- Closes the front end of an injection unit's hood, on the operator's side of the cast feed housing, so that no hand reaches the drive inside.
- Datum: nozzle axis; y positive away from the operator, z up.
- Hood side, inner face: from y -309, z -263 out to y -398, z -149, then straight up.
- Front lip of the hood's lid: begins at z +202 by the hood side and rises 53 mm per metre toward the far side.
- Guide rods, 60 mm diameter: at y -190, z ±180.
- A nozzle cylinder, 74 mm diameter, passes through at y -265, z -155.
- The wall stands just behind the housing's rear face and comes off together with the hood side.
- No load beyond handling. 150 a year.

The wall only has to fill an awkward gap, so it is one flat piece of 2 mm DC01, laser-cut and welded to the inside of the hood side. It needs no flange or screws of its own.

Its outer edge follows the hood's slanted lower part and then its upright side. The inner edge stands at y -224, which leaves 4 mm to the guide rods. The top slopes with the lid and ends about 2 mm under its lip, so the lid can be lifted separately.

The cylinder can't be threaded through a closed hole when the hood side comes off sideways. I therefore leave the cut-out open toward the inner edge. It is 82 mm high with a rounded end, 4 mm clear of the cylinder. With the lid off, the sheet then slides on and off from the operator's side. Under the lid it would catch on the lip after about 38 mm, since its top rises inward and has only 2 mm of room.

The part in OpenSCAD (millimetres):

```openscad
// Hood near wall.

$fn = 96;

AXIS_Z = 1500;  // the nozzle line; x = 0 is the mould face of the fixed platen
SKIN = 2;  // guard and cabinet sheet
SLIDE_Z = 1175;
PLATE_T = 30;
UNIT_Z = SLIDE_Z + 2 * PLATE_T;  // top of the swivel base
FEED_X = 1950;
PULL_Y = 265;
PULL_Z = 155;
HOOD_Y0 = -400;
HOOD_Y1 = 600;
HOOD_KNEE = 1350;
HOOD_RISE = 53;
HOOD_INSET = 90;
KNEE_R = 5;
NOTCH_R = 40;
eps = 0.01;

// The wall's top edge, parallel to the roof.
function top(y) = 1700 + HOOD_RISE * (y - HOOD_Y0) / (HOOD_Y1 - HOOD_Y0);

function arc(center, r, from, to, steps = 24) =
    [for (i = [0 : steps]) let (a = from + (to - from) * i / steps)
        center + r * [cos(a), sin(a)]];

// The sheet's outline, drawn in y, z and rounded at the knee.
module wall_outline(inner) {
    chin = atan2(HOOD_INSET, HOOD_KNEE - UNIT_Z);
    foot = HOOD_Y0 + HOOD_INSET + SKIN * tan(45 - chin / 2);
    side = HOOD_Y0 + SKIN;
    knee = HOOD_KNEE + SKIN * tan(chin / 2);

    polygon(concat(
        [[inner, UNIT_Z + SKIN], [inner, top(inner)], [side, top(side)]],
        arc([side + KNEE_R, knee + KNEE_R * tan(chin / 2)], KNEE_R, 180, 180 + chin),
        [[foot, UNIT_Z + SKIN]]
    ));
}

// A notch open towards the feed housing, with its two blind corners rounded.
module notch(inner) {
    y = -(PULL_Y + 41) + NOTCH_R;
    z = AXIS_Z - PULL_Z;

    hull() {
        for (s = [-1, 1])
            translate([y, z + s * (41 - NOTCH_R)])
                circle(r = NOTCH_R);
        translate([y, z - 41])
            square([inner + eps - y, 2 * 41]);
    }
}

// Shuts the hood beside the feed housing, on the near side; a nozzle cylinder lies in its notch.
module hood_wall() {
    inner = -224;

    translate([FEED_X + 5, 0, 0])
        rotate([90, 0, 90])
            linear_extrude(height = SKIN)
                difference() {
                    wall_outline(inner);
                    notch(inner);
                }
}

hood_wall();
```
